- **Job:** join a robot's forearm tube to the much wider cast elbow.
- **Datum:** the elbow's end face, z toward the tube.
- **Elbow:** cast aluminium, 120 mm outside, with a bore of 108 mm, 16 mm deep. It is to be bonded, with a 6 mm cross pin at z = -8 on 0°.
- **Tube:** aluminium, 70 mm outside, 3 mm wall, ending at z = 10. Also bonded, with a 6 mm pin at z = 21 on 90°.
- **Pins:** 8 mm long, slack in elbow and tube, so this part must hold them.
- **Inside:** a few thin wires pass near the axis.
- **Load:** 250 N m of bending when the elbow's brake slips. The glue may see 5 MPa of shear.
- **Surroundings:** hosed down; no water may pass.
- **Number:** 200 a year.

The step from 108 to 70 mm is round and needs two true seats, so the collar is turned from thick aluminium tube, 6061-T6, which bonds and expands like its neighbours.

The glue's shear under bending is M / (π r² L). The plug in the elbow is 107.88 mm across and 15.5 mm long: 1.8 MPa. The tube's socket, 70.3 mm and 26 mm deep, sees 2.5 MPa. Both are within 5 MPa. The glue, in which the pins are set too, also keeps water out.

Between the seats the outside falls in a 45° cone, so the web behind it thickens toward the tube. The socket's lip thins to 0.85 mm, which lets it give with the tube and eases the stress at the end of the glue. The plug is bored out to 98 mm, and a 62 mm opening passes the wires. Both pin holes are reamed to 5.98 mm, to grip the pins.

CAD program (build123d, mm):

```python
"""Elbow collar."""

import math
from collections import namedtuple
from build123d import *

Screws = namedtuple("Screws", "m length count pcd start")  # a screw circle: thread, length, number, diameter, first angle
Bearing = namedtuple("Bearing", "bore od width")
Disc = namedtuple("Disc", "bore od thickness cone")  # a disc spring, and the height of its cone as fitted
Solenoid = namedtuple("Solenoid", "length width height pin ear_x ear_y")
SnapRing = namedtuple("SnapRing", "shaft groove od thickness")
LEAD = 0.5
BOND = 0.06
BUSH_PLAY = 0.08
TUBE_BOND, DOWEL_GRIP = 0.3, 0.02  # on diameter: glue room on tubes as drawn, and how far a tight dowel's hole is reamed under size
UP = (Align.CENTER, Align.CENTER, Align.MIN)
SHOULDER_OFFSET = 148.4
WRIST_OFFSET = 110.7


class Large:
    """Joints 1 to 3. z runs from the output face toward the cap; the side port looks along -x."""
    name = "Large"
    r, barrel, wall, blend, neck = 60, 76, 5, 66, 6  # outer radius, output face to the port's axis, wall, inner bend, seat of the band
    port = SHOULDER_OFFSET - barrel
    slant, rim_bulge = 13, 0.62  # the cap's parting crosses the axis this far above the port's; the fullness of its outline
    cap_wall, crown_at, crown_tilt, crown_r, crown_bevel, crown_dome = 2.5, (5.5, 50), 12.5, 52, 5.5, 4.5
    cap_m, cap_screws = 3, ((57, 26, 3, 10), (-46, 40, 18, 25))  # down the slant, across, height of the seat, length
    # The drive inside
    roller, roller_z = Bearing(60, 90, 13), 9
    flange_d, flange_shoulder, port_grip, dowel = 82, 66, 8.5, 4
    port_screws = Screws(4, 16, 12, 72, 15)
    ring_d, ring_t, ring_screws = 110, 4, Screws(4, 12, 8, 100, 22.5)
    web_z, web_bore, seat_z = 23, 68, 34
    retainer_m, retainer_pitch, retainer_t, retainer_spigot = 54, 1, 2, 4
    gear_d, gear_w, gear_z, cup_d, cup_z, boss_d, boss_bore, boss_t = 85, 10, 46.5, 63.5, 24.5, 48, 26, 4
    gear_screws, cup_screws = Screws(4, 30, 12, 75, 15), Screws(6, 16, 10, 36, 0)
    mount_d, mount_z, mount_t, mount_m, mount_screw, mount_pcd = 99, 63.5, 4, 3, 10, 93
    tube_d, tube_bore, tube_flange_t = 22, 19, 3
    ball, seal, bush = Bearing(30, 42, 7), Bearing(30, 37, 4), Bearing(22, 25, 8)
    shaft_bore, cam_bore, abutment, press = 24, 28, 33, 0.05
    stator_d, stator_bore, rotor_bore, stack_z, stack, winding, stator_rim, overhang = 76, 56, 44, 72, 26, 4.5, 2, 0
    carrier_d, carrier_end, plate_top, fence_d = 87, 105.5, 109, 72
    keeper_d, keeper_z, keeper_screws = 55, 99, Screws(2.5, 6, 3, 49, 0)
    post_m, post_h, post_pcd, post_stud = 3, 10, 81.5, 10
    post_angles = (40, 98, 262, 320)  # uneven, so that plate and board fit one way only
    brake_d, brake_t, tooth_flank, lining_bore, pressure_t, solenoid = 59, 1.5, 13, 44, 0.8, Solenoid(18, 14, 10, 5, 8, 10)
    hub_t, hub_flats, track, out_track = 1.5, 33, (36, 43), 33
    disc, snap_ring = Disc(35.5, 51.5, 0.6, 0.3), SnapRing(35, 34, 38.4, 0.8)  # 135 N on two linings: each clutch is checked to slip at 2.1 to 2.5 N m
    board_d, board_flat, lead = 88, 38, 2


class Wrist:
    """Joints 4 to 6, laid out like the large ones."""
    name = "Wrist"
    r, barrel, wall, blend, neck = 39, 58, 4, 48, 4
    port = WRIST_OFFSET - barrel
    slant, rim_bulge = -2, 0.73
    cap_wall, crown_at, crown_tilt, crown_r, crown_bevel, crown_dome = 2, (1.5, 37), 11, 36.5, 4, 3.5
    cap_m, cap_screws = 2.5, ((43, 18.5, 3, 8), (-38, 21, 20, 25))
    # The drive inside
    roller, roller_z = Bearing(40, 65, 10), 6
    flange_d, flange_shoulder, port_grip, dowel = 58, 45, 7, 3
    port_screws = Screws(3, 12, 8, 50, 22.5)
    ring_d, ring_t, ring_screws = 74.6, 3, Screws(2.5, 8, 8, 70, 22.5)
    web_z, web_bore, seat_z = 17, 48, 25.5
    retainer_m, retainer_pitch, retainer_t, retainer_spigot = 36, 0.75, 1.5, 3
    gear_d, gear_w, gear_z, cup_d, cup_z, boss_d, boss_bore, boss_t = 60, 6.5, 38, 43.2, 18, 32, 16, 3
    gear_screws, cup_screws = Screws(3, 25, 12, 54, 15), Screws(4, 12, 8, 24, 0)
    mount_d, mount_z, mount_t, mount_m, mount_screw, mount_pcd = 68, 50, 3, 2, 8, 64.2
    tube_d, tube_bore, tube_flange_t = 12, 9.5, 2.5
    ball, seal, bush = Bearing(17, 26, 5), Bearing(17, 23, 3), Bearing(12, 14, 6)
    shaft_bore, cam_bore, abutment, press = 13, 16, 19.5, 0.04
    stator_d, stator_bore, rotor_bore, stack_z, stack, winding, stator_rim, overhang = 50, 35, 26, 56.5, 14, 4, 1.6, 1
    carrier_d, carrier_end, plate_top, fence_d = 60, 77.5, 81, 48
    keeper_d, keeper_z, keeper_screws = 36, 72.5, Screws(2, 6, 3, 32, 0)
    post_m, post_h, post_pcd, post_stud = 2.5, 8, 55, 8
    post_angles = (40, 105, 255, 320)
    brake_d, brake_t, tooth_flank, lining_bore, pressure_t, solenoid = 40, 1, 15, 27, 0.5, Solenoid(16, 12, 8, 4, 5.5, 9)
    hub_t, hub_flats, track, out_track = 1, 19, (25, 31), 22
    disc, snap_ring = Disc(20.4, 31.7, 0.35, 0.2), SnapRing(20, 19.3, 22.6, 0.6)  # 47 N on two linings: each clutch is checked to slip at 0.45 to 0.54 N m
    board_d, board_flat, lead = 61, 27, 1.4


LIP = 2
BOARD_T = 1.6
MOUNT_ANGLES = (32.5, 97.5, -32.5, -97.5)
MOUNT_DOWEL_ANGLE = 65
KEEPER_T = 3
TOOTH_H = 3.5
LINING_T = 0.5
SOLENOID_SINK = 1.5
ENCODER_STEP, ENCODER_SCREW = 0.8, 2  # the output ring's shoulder on the cable tube, and the thread and length of its set screw
BUS_PLUG = (11, 13, 5)
BRAKE_PLUG = (5, 5, 3.4)


def polar(d, angles):
    """The places (x, y) at these angles on a circle."""
    return [(d / 2 * math.cos(math.radians(a)), d / 2 * math.sin(math.radians(a))) for a in angles]


for m in (Large, Wrist):  # the levels that follow from the sizes above
    m.roller_end = m.roller_z + m.roller.width
    m.journal_end = m.roller_end - m.retainer_spigot
    m.tube_flange_z = m.cup_z + m.boss_t
    m.gear_end = m.gear_z + m.gear_w
    m.cam_z = (m.gear_z + 0.3, m.gear_end - 0.3)
    m.mouth = m.ring_d + 0.6
    m.recess = m.gear_screws.pcd + 2 * m.gear_screws.m
    m.back_face = m.port_screws.pcd + m.port_screws.m + 4
    m.carrier_z = m.gear_end + m.gear_screws.m + 0.5
    m.seal_z = m.gear_end + 0.5
    m.tube_seal, m.tube_seal_z = Bearing(m.tube_d - BUSH_PLAY, m.cam_bore, m.seal.width), m.gear_z - m.seal.width
    m.front_ball_z = m.seal_z + m.seal.width + 0.5
    m.stack_end = m.stack_z + m.stack
    m.rotor_z = (m.stack_z - m.overhang, m.stack_end + m.overhang)
    m.lead_z = m.stack_end + m.winding - 1.5
    m.notch_z = m.lead_z - 1.5
    m.rear_ball_z = m.plate_top - LIP - m.ball.width
    m.keeper_end = m.keeper_z + KEEPER_T
    m.keeper_seat = m.keeper_z + 0.2 + m.keeper_screws.length
    m.board_z = m.plate_top + m.post_h
    m.shaft_end = m.board_z - 3.5
    m.encoder_z, m.encoder_screw_z, m.tube_end = m.shaft_end + 0.5, m.board_z - 0.7, m.board_z + 1.2
    m.encoder_hub = m.tube_d - ENCODER_STEP + 2 * ENCODER_SCREW
    m.clutch_d, m.hub_face = m.brake_d - 2 * TOOTH_H, m.shaft_end - m.hub_t
    m.brake_end = m.hub_face - LINING_T
    m.brake_z = m.brake_end - m.brake_t
    m.pressure_z = m.brake_z - LINING_T - m.pressure_t
    m.disc_z = m.pressure_z - m.disc.thickness - m.disc.cone
    m.board_top = m.board_z + BOARD_T
    m.board_bore = m.tube_d + 4
    m.solenoid_x, m.solenoid_z = -m.brake_d / 2 - 1, m.plate_top - SOLENOID_SINK
    m.motor_pads_x = m.brake_d / 2 + 2.8
    m.motor_plug_x = m.motor_pads_x + 2
    m.posts, m.mount_spots, m.mount_dowel = polar(m.post_pcd, m.post_angles), polar(m.mount_pcd, MOUNT_ANGLES), polar(m.mount_pcd, [MOUNT_DOWEL_ANGLE])
    m.gear_dowel = [(-m.gear_screws.pcd / 2, 0)]
    m.ears = [(m.solenoid_x - m.solenoid.ear_x, side * m.solenoid.ear_y) for side in (1, -1)]
    m.port_face = Plane((-m.port, 0, m.barrel), x_dir=(0, 0, 1), z_dir=(-1, 0, 0))
    m.parting = Plane((m.slant / 2, 0, m.barrel + m.slant / 2), x_dir=(1, 0, -1), z_dir=(1, 0, 1))
    m.rim = ((m.r - m.slant / 2) * math.sqrt(2), math.sqrt(m.r ** 2 - max(m.slant, 0) ** 2 / 2))
    m.board_notch = (m.board_z + BOARD_T / 2 - m.barrel + m.cap_screws[1][0] * math.sqrt(2), m.cap_screws[1][1], 2 * m.cap_m + 1.5)
    m.read_head_x = m.out_track / 2 + 1
    m.tube_plug = (0, m.board_bore / 2 + 3 + BUS_PLUG[0] / 2)
    m.port_plug = (6.5 - m.board_d / 2 + BUS_PLUG[0] / 2, -7)
    m.brake_plug = (2 - m.board_d / 2 + BRAKE_PLUG[0] / 2, 4)
FORE_TUBE_D = 70
COLLAR_RIM = 4
COLLAR_FLOOR = 10
ELBOW_BORE = 108
ELBOW_SEAT = 16
ELBOW_COLLAR_H = 36
LINK_PIN = (6, 8)
ELBOW_COLLAR_PIN_Z = 21


def half_section(*corners):
    """Half section of a round piece through corners (diameter, z). A third number chamfers that corner or, if negative, rounds it."""
    with BuildSketch(Plane.XZ) as section:
        with BuildLine():
            Polyline([(c[0] / 2, c[1]) for c in corners], close=True)
        make_face()
        for d, z, size in (c for c in corners if len(c) == 3):
            corner = section.vertices().sort_by_distance((d / 2, z, 0))[0]
            if size > 0:
                chamfer(corner, size)
            else:
                fillet(corner, -size)
    return section.sketch


def radial(d, z, angle=0):
    """The plane that touches a diameter at this height and angle, and looks outward."""
    return Plane(Rot(0, 0, angle) * Pos(d / 2, 0, z) * Plane.YZ.location)


def holes(places, d, z0, z1, plane=Plane.XY):
    """Cuts holes from z0 to z1 above a plane into the part that is being built."""
    with Locations(plane), Locations([(x, y, min(z0, z1)) for x, y in places]):
        Cylinder(d / 2, abs(z1 - z0), align=UP, mode=Mode.SUBTRACT)


FORE_PIN, ELBOW_PIN = radial(FORE_TUBE_D, ELBOW_COLLAR_PIN_Z, 90), radial(ELBOW_BORE, -ELBOW_SEAT / 2)


def pin_holes(seats, fit):
    """The holes of the links' cross pins, tight in the collars"""
    for seat in seats:
        holes([(0, 0)], LINK_PIN[0] + fit, -8, 15, seat)


def elbow_collar_section():
    rim, socket = 2 * Large.r, FORE_TUBE_D + TUBE_BOND
    return half_section((ELBOW_BORE - 10, 0.5 - ELBOW_SEAT), (ELBOW_BORE - 2 * BOND, 0.5 - ELBOW_SEAT, LEAD), (ELBOW_BORE - 2 * BOND, 0), (rim, 0), (rim, COLLAR_RIM, -3),
                        (FORE_TUBE_D + 4, ELBOW_COLLAR_H - 9, -12), (FORE_TUBE_D + 2, ELBOW_COLLAR_H), (socket, ELBOW_COLLAR_H, 0.3), (socket, COLLAR_FLOOR),
                        (FORE_TUBE_D - 8, COLLAR_FLOOR, LEAD), (FORE_TUBE_D - 8, 4, LEAD), (ELBOW_BORE - 10, 4, -3))


with BuildPart() as part:
    revolve(elbow_collar_section(), Axis.Z)
    pin_holes([FORE_PIN, ELBOW_PIN], -DOWEL_GRIP)

result = part.part
```
